Each pole of a 40.5 kV breaker needs an insulating cap over its live upper terminal. Poles stand 300 mm apart; keep at least 90 mm of air between caps. We make 900 a year.

Measure from the pole's axis and from the collar on which the cap stands. The collar is 196 × 256 mm. A silicone seal, 20 mm high, sits inside the cap's rim and wants an opening of 190 × 250 mm. The terminal's top is 110 mm up and has two M8 threads, 20 mm either side of the axis and 56 mm to the rear. Their screws are live and will be covered by plugs for a 17 mm hole.

A contact arm, 55 mm across its sleeve, leaves to the rear, 75 mm up. Round it goes a glued tube, 112 mm outside and 106 inside, starting 174 mm behind the axis. Warm air from the pole must escape along the arm. Total height up to 200 mm.

The cap must insulate, stand warmth and hold a hollow shape with bosses. Epoxy gelled in a closed mould does that, and 900 a year justify the mould. A slide forms the arm's boss; the body's walls have 0.5° of draft, inside and out, so that cap and core come apart. If they were straight, the pillars, the wells, the screw holes and the arm's boss with its bore could stick, so they have 0.5° too: the pillars from 26 mm at the foot to 26.7 at the roof, the wells from 17 mm at the mouth to 16.6 at the floor, the screw holes from 9 mm at the pillar's foot to 9.3 at the well, the boss from 112 mm at the tube to 112.7 at its root, the spigot from 105.8 mm at its root to 105.5 at its end, so that it still enters the tube, and the bore from 98 mm at the wall to 99.2 at the spigot's end.

The body is 200 × 260 mm and 155 mm high, with 5 mm walls. It covers the collar by 2 mm all round and leaves 100 mm to the next cap. The top edge is rounded to 9 mm. With a sharp edge inside, the wall would thin to 3.3 mm there, so the core's top edge is rounded to 4 mm, which keeps the 5 mm.

To the rear, a boss 112 mm across runs out to the tube's start and ends in a spigot of 105.8 mm, 16 mm long, as the glue seat. Its bore is 98 mm at the narrowest. Round the 55 mm sleeve that leaves 5,170 mm² for warm air.

Two pillars, 26 mm across, come down from the roof to the terminal, so the screws press on solid resin and not on the roof. The screw heads sit in wells 17 mm wide and 25 mm deep, with room above them for the plugs.

CAD program (CadQuery, mm):

```python
"""Pole cap. z = 0 is its rim, which stands on the housing's collar."""

import cadquery as cq

CLEAR = {3: 3.4, 4: 4.5, 5: 5.5, 6: 6.6, 8: 9, 10: 11, 12: 13.5, 14: 16, 16: 17.5}
DRAFT = 0.5  # degrees, on all that draws out of the mould
LEAN = DRAFT * 3.1416 / 180  # its tangent, which equals so small an angle
POLE_Y = 370
CAP_Z = (1445, 1600)
POLE_CAP, CAP_WALL = (200, 260, 20), 5
ARM_Z = (1120, 1520)
SHROUD_D, SHROUD_BORE, SHROUD_Y, PORT_BORE, SPIGOT_L = 112, 106, (544, 685), 98, 16
UPPER_TOP = 1555
CAP_FIXINGS = [(-20, 56), (20, 56)]
CAP_WELL = 17


def drafted(w, h, r, height):
    """Extrudes a rounded rectangle along z, narrowing by the draft."""
    outline = cq.Sketch().rect(w, h).vertices().fillet(r)
    return cq.Workplane("XY").placeSketch(outline).extrude(height, taper=DRAFT)


def cone(d, start, end, lean=LEAN):
    """A round piece between two points, d across at the first. From there it widens by the draft, or narrows if lean is negative."""
    way = cq.Vector(*end) - cq.Vector(*start)
    piece = cq.Solid.makeCone(d / 2, d / 2 + lean * way.Length, way.Length, cq.Vector(*start), way)
    return cq.Workplane("XY").newObject([piece])


def arm_boss(z, start):
    """The boss round a contact arm, with the spigot for its shroud."""
    seam = SHROUD_Y[0] - POLE_Y
    spigot = cone(SHROUD_BORE - 0.2, (0, seam, z), (0, seam + SPIGOT_L, z), -LEAN)
    return cone(SHROUD_D, (0, seam, z), (0, start, z)).union(spigot)


w, d, r = POLE_CAP
high, arm = CAP_Z[1] - CAP_Z[0], ARM_Z[1] - CAP_Z[0]
boss_face = d / 2 + 6
fixing_z = UPPER_TOP - CAP_Z[0]

body = drafted(w, d, r, high).faces(">Z").edges().fillet(9)
body = body.union(cone(SHROUD_D + 22, (0, boss_face, arm), (0, d / 2 - CAP_WALL, arm))).union(arm_boss(arm, d / 2))

# the rim of the wide boss and the root of the narrow one
body = body.edges("%CIRCLE").filter(lambda e: abs(e.Center().y - boss_face) < 0.01).fillet(4)

# the core's top edge follows the outer rounding, so that the wall stays whole
core = drafted(w - 2 * CAP_WALL, d - 2 * CAP_WALL, r - CAP_WALL, high - CAP_WALL).faces(">Z").edges().fillet(9 - CAP_WALL)
body = body.cut(core)
body = body.cut(cone(PORT_BORE, (0, d / 2 - 2 * CAP_WALL, arm), (0, d, arm)))

# pillars draw out of the core; wells and screw holes let go of pins from above
for x, y in CAP_FIXINGS:
    body = body.union(cone(26, (x, y, fixing_z), (x, y, high - CAP_WALL)))
    body = body.cut(cone(CLEAR[8], (x, y, fixing_z), (x, y, high)))
    body = body.cut(cone(CAP_WELL, (x, y, high), (x, y, fixing_z + 20), -LEAN))

result = body
```
